The left leg of a humanoid robot is a fixed upright post, and this cover gives it the look of a leaning lower thigh; 100 are needed a year, for indoor use with knocks from the public. Take the post's axis at floor level as datum, x outward, y back: the post is 50 mm square, with M4 threads through the 4 mm wall of its back face at x 0, z 580 and 625. The thigh's axis starts at the hip (−10, −44, 765) and runs down, 20° to the rear and 2° outward; the upper thigh cover ends 107.5 mm along it, about 136 mm wide and reaching 68 mm before and 66 mm behind that axis. Below, the knee cover's upper edge lies at z 612 for x under −28, at 548 from there to x 50, and at 470 beyond.

The cover is a leaning sleeve round an upright post, so its fixings cross the inside at an angle to its walls. Powder-printed PA12 gives those pillars without supports, and its toughness suits a 2.5 mm wall that people will knock.

The top edge is square to the thigh's axis, 0.5 mm below the upper cover, and carries on its outline. Seen from the front, the lower edge follows the stepped knee cover with a 1 mm gap, except on the upright run beside the knee's inner lobe, which it overlaps by 1.5 mm. Above z 548 that lobe begins only 16 to 19 mm before the post's axis, so a front wall alone would leave an opening behind it, about 12 mm wide at its foot and 41 mm at its top, which shows the post. A 2.5 mm web therefore runs from the front wall back to just over 1 mm before the lobe, and for x under −27 a 2.5 mm floor at z 613 runs from the front wall back over the lobe, to y 18, where the lobe has nearly its full width. The web lies at x −29.5 to −27, which clears the post's side at x −25 by 2 mm; on the other side of x −27 it would cut into the post. On the outer side the sleeve runs on down as a rounded lobe, to 300 mm from the hip.

Two M4 × 8 cap screws from behind hold it. Each sits in a 13 mm pillar that reaches in to the post, with a 9 mm counterbore for the head. Only 3 mm of nylon lies under the head, which leaves 5 mm of screw for the 4 mm wall. The sleeve slides down over the post before the parts above are fitted.

The part in CadQuery (millimetres):

```python
"""Left thigh, built about the hip with the thigh's axis upright. Places on the leg count y from 22 mm before the post's axis."""

import math
import cadquery as cq

LEG_X, KNEE_CAP_Z = 150, 548
HIP = (140, -22, 765)
THIGH_LEAN = 20
THIGH_SPLAY = 2
WALL = 3
THIN_WALL = 2.5


def outline(*corners):
    """A flat outline through corners (x, y) or (x, y, radius)."""
    flat = cq.Sketch().polygon([c[:2] for c in corners + corners[:1]])
    for x, y, r in (c for c in corners if len(c) > 2):
        flat = flat.reset().vertices(cq.NearestToPointSelector((x, y, 0))).fillet(r)
    return flat.reset()


def section(s, u0, u1, v0, v1, n, spots=20):
    """The closed outline at height s, u0 to u1 wide and v0 to v1 deep. n: 2 an ellipse, 3 full, 6 nearly square."""
    points = []
    for k in range(spots):
        turn = 2 * math.pi * (k + 3.5) / spots
        c, d = math.cos(turn), math.sin(turn)
        reach = (abs(c) ** n + abs(d) ** n) ** (-1 / n)
        points.append(cq.Vector((u0 + u1 + (u1 - u0) * c * reach) / 2, (v0 + v1 + (v1 - v0) * d * reach) / 2, s))
    return cq.Wire.assembleEdges([cq.Edge.makeSpline(points, periodic=True, parameters=list(range(spots + 1)))])


def rounded(row, inner, depth):
    """Rows that close an end over depth, toward the row inner, as a barrel about v."""
    out = []
    for f in (0.2, 0.35, 0.5, 0.65, 0.8, 0.9, 0.97, 1):
        share = depth * (1 - math.sqrt(1 - f * f)) / (inner[0] - row[0])
        s, u0, u1, v0, v1, n = (a + (b - a) * share for a, b in zip(row, inner))
        u, v = (u0 + u1) / 2, (v0 + v1) / 2
        fu, fv = f, 0.62 + 0.38 * f
        out.append((s, u + (u0 - u) * fu, u + (u1 - u) * fu, v + (v0 - v) * fv, v + (v1 - v) * fv, n))
    return out


def even(rows, count):
    """Rows at even steps, on curves that pass through the given ones and never overshoot them."""
    steps = [math.hypot(b[0] - a[0], max(abs(q - p) for p, q in zip(a[1:5], b[1:5]))) for a, b in zip(rows, rows[1:])]
    rates = [[(q - p) / h for p, q in zip(a, b)] for a, b, h in zip(rows, rows[1:], steps)]
    slopes = [rates[0], *([2 * p * q / (p + q) if p * q > 0 else 0 for p, q in zip(a, b)] for a, b in zip(rates, rates[1:])), rates[-1]]
    out = []
    for i in range(count):
        s, k = i * sum(steps) / (count - 1), 0
        while k < len(steps) - 1 and s > steps[k]:
            s, k = s - steps[k], k + 1
        t, h = s / steps[k], steps[k]
        out.append([(1 + 2 * t) * (1 - t) ** 2 * a + t * (1 - t) ** 2 * h * p + t * t * (3 - 2 * t) * b + t * t * (t - 1) * h * q for a, b, p, q in zip(rows[k], rows[k + 1], slopes[k], slopes[k + 1])])
    return out


def sculpt(rows, wall=0.0, depth=58):
    """A smooth solid through rows, open at the foot and rounded over depth at the top.
    With wall: the room inside, which runs past the open end."""
    rows = list(rows)
    if wall:
        near = [(rows[max(k - 1, 0)], rows[min(k + 1, len(rows) - 1)]) for k in range(len(rows))]
        rows = [(r[0], *(r[i] + wall * math.hypot(1, (b[i] - a[i]) / (b[0] - a[0])) * (1 if i % 2 else -1) for i in range(1, 5)), r[5]) for r, (a, b) in zip(rows, near)]
        rows[0] = (rows[0][0] - 0.5, *rows[0][1:])
    top = (rows[-1][0] - wall, *rows[-1][1:])
    rows = rows[:-1] + rounded(top, rows[-2], wall - depth)[::-1]
    return cq.Workplane(obj=cq.Solid.makeLoft([section(*r) for r in even(rows, 24)]))


def centred(*rows):
    """Rows of a body that is the same to left and right: (s, half width, v0, v1, n)."""
    return tuple((s, -half, half, v0, v1, n) for s, half, v0, v1, n in rows)


def from_hip(body):
    """A body placed on the leg, seen in the thigh's own frame, about the hip."""
    return (
        body.translate((LEG_X - HIP[0], -HIP[1], -HIP[2]))
        .rotate((0, 0, 0), (1, 0, 0), -THIGH_LEAN)
        .rotate((0, 0, 0), (0, 1, 0), THIGH_SPLAY)
    )


POST = 50
POST_Y = 22
POST_BACK = POST_Y + POST / 2
THIGH_SEAM = -108
THIGH = centred((-305, 68, -58, 36, 3.4), (-255, 69, -62, 44, 3.2), (-190, 69, -66, 58, 3), (-100, 68, -68, 66, 2.8), (-50, 62, -74, 69, 2.9), (58, 58, -76, 70, 3))
THIGH_FIX = [(580, 0), (625, 0)]  # M4 cap screws from the back: (z, x)


def screw_rods(d, y0, y1):
    """Rods on the screws' axes, from y0 to y1 behind the post."""
    return cq.Workplane("ZX", origin=(0, POST_BACK + y0, 0)).pushPoints(THIGH_FIX).circle(d / 2).extrude(y1 - y0)


def knee_zone(less):
    """From the front: the knee cap, and the lobe that rises on the inner side."""
    face = outline((-100, 300), (100, 300), (100, 470 - less), (50 - less, 470 - less, 6 + less), (50 - less, KNEE_CAP_Z - less, 36 - less), (-28 - less, KNEE_CAP_Z - less, 6 + less), (-28 - less, 612 - less, 14 - less), (-100, 612 - less))
    return cq.Workplane("XZ", origin=(0, 200, 0)).placeSketch(face).extrude(400)


def thigh_shell():
    """In the thigh's own frame, about the hip."""
    room = sculpt(THIGH, THIN_WALL).cut(from_hip(screw_rods(13, 0, 100)), clean=False)
    return (
        sculpt(THIGH)
        .cut(room, clean=False)
        .cut(from_hip(screw_rods(4.5, -0.1, WALL + 1)), clean=False)
        .cut(from_hip(screw_rods(9, WALL, WALL + 120)), clean=False)
    )


def knee_screen():
    """Hides the post on the inner side, where the knee's lobe stands far behind the front wall: a web that ends before the lobe, and a floor over it."""
    foot, top = KNEE_CAP_Z + 1, 613
    web = (
        cq.Workplane("YZ", origin=(-27 - THIN_WALL, 0, 0))
        .polyline([(-60, foot), (2, foot), (5, top + 1), (-60, top + 1)])
        .close()
        .extrude(THIN_WALL)
    )
    floor = cq.Workplane(origin=(-100, -60, top)).box(73, 100, THIN_WALL, centered=False)
    # both end within the sleeve's walls
    return from_hip(web.union(floor)).intersect(sculpt(THIGH, 1), clean=False)


def make_left_thigh():
    sides = outline((-100, THIGH_SEAM), (-100, -225), (-62, -225), (-56, -300, 40), (38, -300, 44), (56, -225), (100, -225), (100, THIGH_SEAM))
    span = cq.Workplane("YZ", origin=(-100, 0, 0)).placeSketch(sides).extrude(200)
    # here the front wall runs on to the web's outer face
    corner = cq.Workplane(origin=(-27 - THIN_WALL, -100, KNEE_CAP_Z + 1)).box(27 + THIN_WALL, 95, 613 - KNEE_CAP_Z - 1, centered=False)
    return (
        thigh_shell()
        .intersect(span, clean=False)
        .cut(from_hip(knee_zone(-1).cut(corner, clean=False)), clean=False)
        .union(knee_screen(), clean=False)
    )


result = make_left_thigh()
```
